Twelve cables, a bundle of 50 mm, rise through the turning axis of a robot arm, and a fixed lining must keep them off the moving parts and the gear grease off them. Counted from the top of the iron deck that holds it, which is 30 mm thick and bored to 78 mm with a 0.8 mm chamfer at the top, the lining passes a reducer with an 84 mm bore and then an 80 x 100 x 10 lip seal that sits from 164 to 174 mm and is pushed on from above; each mouth takes a soft bush 70.2 mm across and 20 long, the upper one resting at 184 mm. The seal turns through 340 degrees at up to 145 degrees a second, in dusty halls from 5 °C up, and 300 arms a year need one lining each.

The seal needs a hard, smooth track on a long thin wall, which points to steel tube: C45, turned, hardened where the lip runs, and ground there and on the seat.

The outside is 80 mm, set by the seal, and leaves 2 mm all round in the reducer. The foot is ground to 78.08 mm for a press fit in the deck, and a collar above it sets the height. A plain step to 80 mm finds no flat to stand on: its own flat ends at 79.2 mm, inside the 79.6 mm mouth of the deck's chamfer, and the sleeve sinks about 0.2 mm until the two chamfers meet. The collar is 82 mm across and 1.5 mm high, and its flat reaches out to 80.8 mm, so it stands on a ring of the deck 0.6 mm wide. It leaves 1 mm all round in the reducer, which stands still at that height. The sleeve is 214 mm long, from the deck's underside to the upper bush.

At the top, a cone of about 15 degrees narrows to 75.5 mm over 8.5 mm. It leads the lip on without turning it over, and ends just above the seal. The bore is 68 mm, well clear of the 50 mm bundle. Each mouth is opened to 70 mm for 21 mm, so the bushes are 0.2 mm tight and seat on their flanges, not on the floor of the bore.

The part in CadQuery (millimetres):

```python
"""Cable sleeve. Heights count from the floor; the top of the deck lies at 158."""

import cadquery as cq

SLEEVE_TIGHT = 0.08

DECK_UNDER = 128
J1_SEAT = 158
SLEEVE_D, SLEEVE_BORE, SLEEVE_SEAT, SLEEVE_TOP = 80, 68, 78, 342
SLEEVE_NOSE = (75.5, 8.5)  # diameter and length of the 15 degree cone that leads the seal on, to DIN 3760
SLEEVE_COLLAR = (82, 1.5)  # diameter and height; it stands on the deck, outside the chamfer of the bore
LINER_LENGTH = 20
LINER_SEAT, LINER_DEPTH = 70, LINER_LENGTH + 1  # each mouth is bored for its bush
SLEEVE_EDGE = 1
COLLAR_EDGE_UNDER, COLLAR_EDGE_TOP = 0.6, 0.4
BORE_EDGE = 0.4

seat_r = (SLEEVE_SEAT + SLEEVE_TIGHT) / 2
collar_r, collar_top = SLEEVE_COLLAR[0] / 2, J1_SEAT + SLEEVE_COLLAR[1]
liner_r, bore_r = LINER_SEAT / 2, SLEEVE_BORE / 2
liner_low, liner_high = DECK_UNDER + LINER_DEPTH, SLEEVE_TOP - LINER_DEPTH

# Half section as (radius, height)
SLEEVE_PROFILE = [
    # seat in the deck
    (liner_r + SLEEVE_EDGE, DECK_UNDER),
    (seat_r - SLEEVE_EDGE, DECK_UNDER),
    (seat_r, DECK_UNDER + SLEEVE_EDGE),
    (seat_r, J1_SEAT),
    # collar
    (collar_r - COLLAR_EDGE_UNDER, J1_SEAT),
    (collar_r, J1_SEAT + COLLAR_EDGE_UNDER),
    (collar_r, collar_top - COLLAR_EDGE_TOP),
    (collar_r - COLLAR_EDGE_TOP, collar_top),
    # running surface and nose
    (SLEEVE_D / 2, collar_top),
    (SLEEVE_D / 2, SLEEVE_TOP - SLEEVE_NOSE[1]),
    (SLEEVE_NOSE[0] / 2, SLEEVE_TOP),
    # upper liner seat
    (liner_r + SLEEVE_EDGE, SLEEVE_TOP),
    (liner_r, SLEEVE_TOP - SLEEVE_EDGE),
    (liner_r, liner_high),
    # bore
    (bore_r + BORE_EDGE, liner_high),
    (bore_r, liner_high - BORE_EDGE),
    (bore_r, liner_low + BORE_EDGE),
    (bore_r + BORE_EDGE, liner_low),
    # lower liner seat
    (liner_r, liner_low),
    (liner_r, DECK_UNDER + SLEEVE_EDGE),
]

sleeve = cq.Workplane("XZ").polyline(SLEEVE_PROFILE).close().revolve(360, (0, 0, 0), (0, 1, 0))

result = sleeve
```
